This part carries the front roller of a floor robot and swivels under its chassis. Heights are in mm from the floor, on the swivel axis.

The chassis has a round well, 41.8 across at its roof, z 28, and slightly wider below. A 4 mm steel stem comes up through the fork and turns in the roof. It must be fixed in the fork, with its 7 mm head bearing upward at z 23. The roller is 20 across and 16.2 long, on a 2 × 22 mm steel axle at z 10, trailing 6.5 behind the swivel axis. In front, stay above a 40 degree slope that rises forward from z 7, 10.6 ahead of the axis, so that door sills pass.

The load may reach 33 N. Owners pull roller and axle out downward, without tools, to remove hair. Wet floors, 60,000 a year.

Hair removal decides the material: the axle has to snap in and out many times, so the fork is moulded in PA6.

Each axle slot opens downward through a neck of 1.66 mm, so the 2 mm axle must push it open by 0.34. Two slits leave the slot's front lip on a finger 1.6 mm thick, rooted at z 16, about 7 mm above the neck. Its strain is 1.5 × 1.6 × 0.34/7² = 1.7%, which nylon takes repeatedly. The rear side stays solid to carry the load. The slots have closed ends, which keep the axle from wandering sideways.

Round the roller stands a cup with a 1.8 mm wall, 38 mm across, with some 2 mm of room in the well. Two cheeks inside hold the axle. A hub rises to the roof as a thrust face, and its 3.96 mm bore grips the stem over 5 mm. The front foot is bevelled at 40 degrees, just behind the sill's slope.

The model, in FreeCAD:

```python
"""Caster fork. The swivel axis is z; the roller trails toward -y, and is prised out with its axle to clear hair."""

import FreeCAD as App
import Part
from FreeCAD import Vector
from math import radians, sqrt, tan

SLIGHT = 0.6
WALL = 2
GRIP = 0.99
SIDES = (1, -1)  # right, left
RAMP = (158.3, 21, 40)
PIN_D = 2
CASTER_R = 10
TRAIL = 6.5
CASTER_ROOF = 28
AXLE_L, AXLE_NECK = 22, 1.66  # the roller's axle snaps through the necks of its slots
FINGER_Y, FINGER_TOP, FINGER_SLIT = (0.9, 2.5), 16, 1  # the sprung front side of each neck: its two faces, measured forward from the axle, the height of its root from the floor, and the width of the slits


def rect(x0, x1, y0, y1, z):
    return Part.makePolygon([Vector(x0, y0, z), Vector(x1, y0, z), Vector(x1, y1, z), Vector(x0, y1, z), Vector(x0, y0, z)])


def block(x0, x1, y0, y1, z0, z1, draft=SLIGHT):
    """A rectangle extruded from height z0 to z1, narrowing on the way by the draft."""
    x0, x1 = sorted((x0, x1))
    y0, y1 = sorted((y0, y1))
    d = abs(z1 - z0) * tan(radians(draft))
    return Part.makeLoft([rect(x0, x1, y0, y1, z0), rect(x0 + d, x1 - d, y0 + d, y1 - d, z1)], True, True)


def turned(*profile):
    """A profile of (radius, height) revolved about the z axis."""
    points = [Vector(r, 0, z) for r, z in profile]
    section = Part.Face(Part.makePolygon(points + points[:1]))
    solid = section.revolve(Vector(0, 0, 0), Vector(0, 0, 1), 360)
    # The seam lies within the right cheek
    solid.rotate(Vector(0, 0, 0), Vector(0, 0, 1), -54)
    return solid


def sideways(*points):
    """Points of a section drawn in the yz plane, at the left end of the slots."""
    return [Vector(-slot_x, y, z) for y, z in points]


def snap_slot(at, seat, neck, mouth, way):
    """A slot that a pin snaps into; its mouth lies so far from the seat's centre, upward (way 1) or downward."""
    meet = sqrt((seat / 2) ** 2 - (neck / 2) ** 2)
    half = [(neck / 2, meet), (neck / 2, seat / 2), (seat / 2, seat / 2 + 0.6), (seat / 2 + 0.02, mouth)]
    points = sideways(*[(at[0] + s * u, at[1] + way * v) for s in SIDES for u, v in half[::s]])
    crown = sideways((at[0], at[1] - way * seat / 2))[0]
    arc = Part.Arc(points[-1], crown, points[0]).toShape()
    section = Part.Face(Part.Wire([arc] + Part.makePolygon(points).Edges))
    return section.extrude(Vector(2 * slot_x, 0, 0))


def fork_bevel():
    """The fork's leading side lies behind the ramp."""
    points = [Vector(-20, 10, 7), Vector(-20, 20, 7), Vector(-20, 20, 7 + 10 * tan(radians(RAMP[2])))]
    return Part.Face(Part.makePolygon(points + points[:1])).extrude(Vector(40, 0, 0))


STEM_D = 4

top, slot_x = CASTER_ROOF - 3, AXLE_L / 2 + 0.15

fork = turned((0, 7), (19, 7), (18.7, top - 3), (16, top), (4.4, top), (4.3, CASTER_ROOF), (0, CASTER_ROOF))
room = turned((0, 7), (17.2, 7), (16.9, top - 3.8), (15.2, top - WALL), (0, top - WALL))
for s in SIDES:
    # Each cheek is a plate with a boss around the end of the axle
    room = room.cut(block(s * 8.4, s * 10.6, -20, 20, top - WALL, 7))
    room = room.cut(block(s * 8.6, s * 12.6, -TRAIL - 3, -TRAIL + 3, top - WALL, 7))
fork = fork.cut(room)
fork = fork.cut(fork_bevel())
fork = fork.cut(Part.makeCylinder(STEM_D * GRIP / 2, CASTER_ROOF - top + WALL, Vector(0, 0, top - WALL)))
fork = fork.cut(snap_slot((-TRAIL, CASTER_R), PIN_D + 0.04, AXLE_NECK, 3.5, -1))

# Two slits leave each front lip on a finger; the seat's rear half stays solid
behind, ahead = [block(-13, 13, y - TRAIL, y - TRAIL + s * FINGER_SLIT, 7, FINGER_TOP) for y, s in zip(FINGER_Y, (-1, 1))]
behind = behind.cut(Part.makeBox(2 * slot_x, 40, CASTER_R - 7, Vector(-slot_x, -20, 7)))
fork = fork.cut(behind).cut(ahead)

result = fork.removeSplitter()
Part.show(result)
```
